The post carries a monitor arm above a desk and lets it swivel, and it also draws the arm's base and a clamp plate together through the desk; 100,000 are needed a year, for dry offices. Heights are from the desk's top face: the aluminium base has an 18 mm bore from -10 to 10.5 mm with a flat face on top, the arm's plastic bush (25 mm bore) stands from 10.5 to 40.5 mm, and a 3 mm nylon tip presses in from the side at 44 mm, to stop lift-off and give drag, with free room up to 52 mm. Below desks of 15 to 38 mm come a 4 mm plate with an 11 mm hole and an M10 wing nut 13 mm high, while the arm bends the post with up to 50 N·m.

One piece does both jobs: a journal above, a shank in the base and an M10 stem below. At this volume it is cold-formed from C10C steel. The thread and the shank's knurl are rolled, only the journal and its groove are turned, and zinc keeps off rust.

The journal is 24.96 mm across, for a free fit in the bush, and its shoulder rests on the base's face. The knurled shank measures 18.08 mm, so it presses into the 18 mm bore. It is the weakest section under the arm's moment: 50,000 / 580 = 86 MPa.

The groove for the nylon tip is 5.5 mm wide and 21 mm across. It lies wholly above the bush, where no bending reaches it.

The stem ends at -60 mm. The thickest desk, plate and nut take 38 + 4 + 13 = 55 mm. A cone joins stem and shank and ends at -15 mm, so the plate still seats under the thinnest desk.

CAD program (CadQuery, mm):

```python
"""Post. A knurled shank for the base, and an M10 stem through the desk"""

import cadquery as cq

WELL_Z = 10.5
HUB_Z = -10
SHANK_D = 18
STEM_D = 10
STEM_Z = -60
SPIGOT_D, SPIGOT_PLAY, SPIGOT_L, GROOVE_D, GROOVE_AT, GROOVE_W = 25, 0.04, 39, 21, 33.5, 5.5  # h9, as the bushes ask


def spigot_outline():
    """(radius, distance from the shoulder) of a swivel pin, grooved for its set screw"""
    r, g0, g1 = (SPIGOT_D - SPIGOT_PLAY) / 2, GROOVE_AT - GROOVE_W / 2, GROOVE_AT + GROOVE_W / 2
    return [(r, 0), (r, g0), (GROOVE_D / 2, g0), (GROOVE_D / 2, g1), (r, g1), (r, SPIGOT_L - 0.8), (r - 0.8, SPIGOT_L)]


shank, stem = SHANK_D / 2 + 0.04, STEM_D / 2
post = (
    cq.Workplane("XZ")
    .polyline([
        (0, STEM_Z), (stem - 1, STEM_Z), (stem, STEM_Z + 1), (stem, HUB_Z - 5), (shank, HUB_Z + 1), (shank, WELL_Z),
        *[(r, WELL_Z + h) for r, h in spigot_outline()], (0, WELL_Z + SPIGOT_L),
    ])
    .close()
    .revolve(360, (0, 0, 0), (0, 1, 0))
)

result = post
```
